Suspension arms on an off-road carrier are oil-filled steel cases that hang beside the wheels and meet stones first. Each needs protection on its leading edge.

- Datum: the centre of the case's pivot end, and the case's inner face.
- Outline: a radius of 76 mm round the datum and of 113 mm round a point 285.5 mm away, joined by straight tangents.
- Across its width the case has a fixed steel wall from 0 to 10 mm, a steel rim to 54.5 mm, and a cover to 66.5 mm.
- The cover comes off outward for service. Its edge lies 0.5 mm inside the outline.
- Knocks fall on the lower, leading flank and round the underside of the large end.
- Load: a laden wheel's share, 2.5 kN, on one stone.
- Under water in fords; 900 a year.

The case itself can take the load; what it needs is a skin that takes the scars and can be hammered or replaced. I use a strip of 3 mm S235, laser-cut and bent once, that lies against the case so that a stone presses it onto solid steel and doesn't bend it.

The bend's inside radius is the case's own 113 mm, and it wraps 80 degrees round the large end. One leg runs on for 12 mm. The other follows the straight flank and ends where the pivot end's curve begins, so it covers the whole flank. If it ran on for another 25 mm, it would leave the curve and stand 4 mm off the case at the tip, where a stone with 2.5 kN on it would bend it.

The strip is 64 mm wide, starting at the inner face. It therefore laps 9.5 mm over the cover and shields the joint, where a blow could start an oil leak. It is welded to the fixed wall only. The cover's edge has 0.5 mm of play under it and still slides out.

The part in build123d (millimetres):

```python
"""Arm guard. Takes the knocks on the leading edge of the case."""

from math import asin, cos, degrees, radians, sin, tan
from build123d import *

ARM = 283.5
CHAIN_TRAVEL, CHAIN_BACK = 10, 3  # from where a new chain is tight the axle slides 3 up the arm, or 7 down, which takes up 1.5 % of wear
CASE_L, CASE_R = ARM - CHAIN_BACK + CHAIN_TRAVEL / 2, (76, 113)  # between the centres of the case's ends; radii at the pivot and at the hub
GUARD_T, GUARD_W, GUARD_WRAP = 3, 64, 80


def polar(r, angle, centre=(0, 0)):
    return centre[0] + r * cos(radians(angle)), centre[1] + r * sin(radians(angle))


def bends(corners, r):
    """Start, middle and end of the bend of radius r at each inner corner of a path."""
    corners, arcs = [Vector(c) for c in corners], []
    for a, b, c in zip(corners, corners[1:], corners[2:]):
        back, on = (a - b).normalized(), (c - b).normalized()
        half = radians(back.get_angle(on)) / 2
        radius = r(back.cross(on).Z) if callable(r) else r
        arcs.append((b + back * (radius / tan(half)), b + (back + on).normalized() * (radius / sin(half) - radius), b + on * (radius / tan(half))))
    return arcs


def bent_line(corners, r):
    with BuildLine() as line:
        at = Vector(corners[0])
        for start, middle, end in bends(corners, r):
            Line(at, start)
            ThreePointArc(start, middle, end)
            at = end
        Line(at, corners[-1])
    return line.line


def folded(corners, t, r):
    """The section of a sheet with inside bend radius r: the corners are those of one face, and the metal lies left of their run."""
    points = [Vector(c) for c in corners]
    lefts = [Vector(a.Y - b.Y, b.X - a.X).normalized() for a, b in zip(points, points[1:])]
    other = [p + (m + n) * (t / (1 + m.dot(n))) for p, m, n in zip(points, [lefts[0], *lefts], [*lefts, lefts[-1]])]
    faces = bent_line(points, lambda turn: r + t if turn < 0 else r), bent_line(other, lambda turn: r if turn < 0 else r + t)
    with BuildSketch() as sketch:
        with BuildLine():
            add(faces)
            Line(points[0], other[0])
            Line(points[-1], other[-1])
        make_face()
    face = sketch.sketch.face()
    return face if face.normal_at().Z > 0 else -face


CASE_AT = (CASE_L, 0)
TAPER = degrees(asin((CASE_R[1] - CASE_R[0]) / CASE_L))
GUARD_CORNER = polar(CASE_R[1] / cos(radians(GUARD_WRAP / 2)), GUARD_WRAP / 2 - 90 - TAPER, CASE_AT)
GUARD_PATH = [polar(CASE_R[1] * tan(radians(GUARD_WRAP / 2)) + 12, GUARD_WRAP - TAPER, GUARD_CORNER), GUARD_CORNER, polar(CASE_R[0], -90 - TAPER)]  # ends where the pivot end's curve begins, so that all of the leg lies on the case

with BuildPart() as part:
    extrude(folded(GUARD_PATH, GUARD_T, CASE_R[1]), GUARD_W)

result = part.part
```
